The front of a pipe camera has a lens and lamps behind separate windows. This part clamps the two lamp windows on their O-rings and frames the lens cover. The datum is the lens axis.
- Upper window: 16 mm round, 27.5 mm above the axis.
- Lower window: an oblong with round ends, 32.5 x 14.5 mm, 27.5 mm below.
- Both lie flush with the camera's flat front. Leave as much of each clear as possible.
- Lens cover: 34.7 x 33.7 mm with 1 mm corners and 2 mm thick, on the same flat front; its face should end flush with this part.
- A sensor ring with a 76 mm bore slides over the camera from the front, so everything must pass through that.
- The ring's face ends 22 mm ahead of this part and keeps the pipe wall off it, but the front gets dirty, and grit is wiped off it.
- 20 per year.

Everything here lies in one plane, so a flat plate does the job: 2 mm stainless, to finish flush with the lens cover. It is laser-cut, and tumbling takes the sharp edges off. Bare 316 can be scraped and wiped for years.

The openings for the lamps are a 14 mm circle and a 30.5 x 12.5 mm slot, so the plate laps 1 mm over each window's rim and hides little light. The middle opening is 35 x 34 mm, which gives the lens cover 0.15 mm all round.

The outline is 42 mm wide and about 73 mm high. Its lower corners have a 14 mm radius and come to 37.6 mm from the axis, 0.44 mm inside the ring's 38 mm. The 2.9 mm holes let the plate shift 0.2 mm on its screws, and a 13 mm radius would leave a gap of only 0.18 mm, so the ring could catch on it. The larger radius still leaves over 2 mm of metal beside the slot. Four M2.5 screws stand between the lens opening and the lamps, two above and two below, close to the O-rings they have to squeeze. At least 2 mm of metal is left round each hole.

The part in CadQuery (millimetres):

```python
"""Camera bezel."""

import cadquery as cq

CLEAR = {2: 2.4, 2.5: 2.9, 3: 3.4, 4: 4.5, 5: 5.5}
bezel_t = 2
face_half = 21
face_top = 36.5
mask_size = (35, 34)
lamp_y = 27.5
lamp_d = 14
strip_y = -27.5
strip_size = (30.5, 12.5)
bezel_screws_at = [(s * x, y) for s in (-1, 1) for x, y in ((10, 21), (17.5, -20.5))]


def camera_outline():
    return [(-face_half, -face_top), (face_half, -face_top), (face_half, 21), (0, face_top + 5), (-face_half, 21)]


bezel = (
    cq.Workplane("XY")
    .polyline(camera_outline())
    .close()
    .extrude(bezel_t)
    .edges(cq.selectors.BoxSelector((-face_half - 1, 20, 0), (face_half + 1, 22, bezel_t)))
    .fillet(8)
    .edges("|Z and <Y")
    .fillet(14)
    .edges("|Z and >Y")
    .fillet(12)
)

mask = cq.Workplane("XY").rect(*mask_size).extrude(bezel_t).edges("|Z").fillet(1)

bezel = (
    bezel.cut(mask)
    .faces(">Z")
    .workplane(origin=(0, 0, 0))
    .pushPoints([(0, lamp_y)])
    .hole(lamp_d)
    .pushPoints([(0, strip_y)])
    .slot2D(*strip_size)
    .cutThruAll()
    .pushPoints(bezel_screws_at)
    .hole(CLEAR[2.5])
)

result = bezel
```
